An arc burns inside this pressure body of a surge protector, with an estimated gas peak of 25 MPa. Depths run from its open end, against which a cap clamps a copper ring lug. The cap has an M22 x 1 thread from 2.0 to 7.1 mm deep, tightened with 40 Nm; cooled gas collects round its neck, from 0 to 2 mm deep, and must leave there. Inside lie a 19.9 mm insulator, which bottoms at 25.7 mm and passes a 13.3 mm nose out of the far end, and a 2 mm O-ring on a 16.9 mm spigot at 15.5 to 18 mm, to be squeezed 15 to 30%. A radial M5 bush enters at 12.5 mm, opposite the gas outlet. A plastic cover, 25.2 mm inside and 27 mm outside, slips over the far end up to 23 mm deep and seats at 28.2 mm. The body lies in a 27.3 mm cradle. We need 30,000 a year.

The body needs strength, fine threads and a smooth sealing bore, so I turn it from C45 bar, drill and tap the side holes, and nickel-plate it.

It is 27 mm outside with a 20 mm bore, which squeezes the O-ring to 1.55 mm, 22%. A taper below the thread leads the ring in. On its way to its seat, though, the squeezed ring crosses the M5 hole, 10 to 15 mm deep, whose inner edge can cut it if left sharp. After tapping, I round that edge to a smooth 0.3 mm radius outside the thread, which ends at 15.3 mm, short of the seat. The far end steps down to 25 mm so that the cover finishes flush.

The gas thrust is 25 x π/4 x 20² = 7.9 kN. A 2.5 mm floor with a 13.5 mm port takes it at 7,900 / (π x 20 x 2.5) = 50 MPa in shear. In bending, with the load about 1.6 mm from the wall, it sees 7,900 / (π x 20) x 1.6 x 6 / 2.5² = 190 MPa.

The thread ends in a 22.3 mm relief with 2.35 mm of wall, at 25 x 11.15 / 2.35 = 119 MPa. At the M5 hole, 71 MPa in the 3.5 mm wall may rise threefold, to about 215 MPa. A 1 mm hole, 1.4 mm from the open end, lets the cooled gas out.

The part in build123d (millimetres):

```python
"""Casing, about z. Its open end lies at z = 15 and faces +z, so a depth from that end is 15 - z."""

from build123d import *

CUT = Mode.SUBTRACT
DRAFT = 0.5
M5 = 5
BLADE_X = 15.75
BLADE_T = 1.5
GAP_Y = -2.7
LINER_L = 10.9
LINER_PLAY = 0.5
TIP_T = 2.5
STEM_HEAD_T = 2
FILM_T = 0.1
TRIGGER_T = 0.5
CASING_D, BORE_D, PORT_D, CASING_FLOOR, INSULATOR_T = 27, 20, 13.5, 2.5, 1.5
COVER_D = 25
COVER_L = 5.4
CAP_THREAD = 22
CAP_MINOR = 20.9
RELIEF_D = 22.3
RELIEF_W = 2
EDGE = 0.5
BLEED_D = 1
BLEED_OUT = 13.6
STEM_END = BLADE_X - BLADE_T / 2
CASING_END = 1.8 - STEM_END
BORE_END = CASING_END + CASING_FLOOR
CUP_FLOOR = BORE_END + INSULATOR_T
TIP_AT = CUP_FLOOR + STEM_HEAD_T
TRIGGER_AT = TIP_AT + TIP_T + LINER_PLAY + LINER_L
FILM_AT = TRIGGER_AT + TRIGGER_T
NOZZLE_AT = FILM_AT + FILM_T
RELIEF = NOZZLE_AT - 0.8
CONTACT_AT = (2.5, GAP_Y)


def drafted(sketch, length, taper=DRAFT, mode=Mode.ADD):
    """A sketch extruded along its normal, narrowing by the draft angle."""
    plane = Plane(sketch.face())
    solid = Solid.extrude(sketch.face(), plane.z_dir * length)
    walls = [f for f in solid.faces() if abs(f.normal_at().dot(plane.z_dir)) < 0.5]
    add(solid.draft(walls, plane, taper) if taper else solid, mode=mode)


def peg(start, way, d, length, taper=DRAFT, mode=Mode.ADD):
    with BuildSketch(Plane(start, z_dir=way)) as root:
        Circle(d / 2)
    drafted(root.sketch, length, taper, mode)


def outline(points, mode=Mode.ADD):
    """A polygon that faces up, whichever way round its points run."""
    area = sum(a[0] * b[1] - b[0] * a[1] for a, b in zip(points, points[1:] + points[:1]))
    Polygon(*(points if area > 0 else points[::-1]), align=None, mode=mode)


def turned(points):
    """A piece revolved about z from its half section."""
    with BuildPart() as piece:
        with BuildSketch(Plane.XZ):
            outline(points)
        revolve(axis=Axis.Z)
    return piece.part


LEAD_IN = 0.9
CROSSING_R = 0.3  # rounds the M5 hole's inner edge, which the O-ring crosses

r, step, end = CASING_D / 2, CASING_END + COVER_L, STEM_END
with BuildPart() as casing:
    add(turned([(PORT_D / 2, CASING_END), (COVER_D / 2 - EDGE, CASING_END), (COVER_D / 2, CASING_END + EDGE), (COVER_D / 2, step), (r, step),
                (r, end - 0.2), (r - 0.2, end), (CAP_THREAD / 2 + 0.2, end), (CAP_THREAD / 2, end - 0.2), (CAP_THREAD / 2, RELIEF + RELIEF_W),
                (RELIEF_D / 2, RELIEF + RELIEF_W), (RELIEF_D / 2, RELIEF), (CAP_MINOR / 2, RELIEF), (BORE_D / 2, RELIEF - LEAD_IN),
                (BORE_D / 2, BORE_END), (PORT_D / 2, BORE_END)]).rotate(Axis.Z, 90))  # keeps the bore's seam off the edge to be rounded
    peg((0, 0, CONTACT_AT[0]), (1, 0, 0), M5, r, taper=0, mode=CUT)
    peg((0, 0, BLEED_OUT), (-1, 0, 0), BLEED_D, r, taper=0, mode=CUT)
    fillet([e for e in casing.edges() if abs(e.center().X - BORE_D / 2) < 0.5], CROSSING_R)

result = casing.part
```
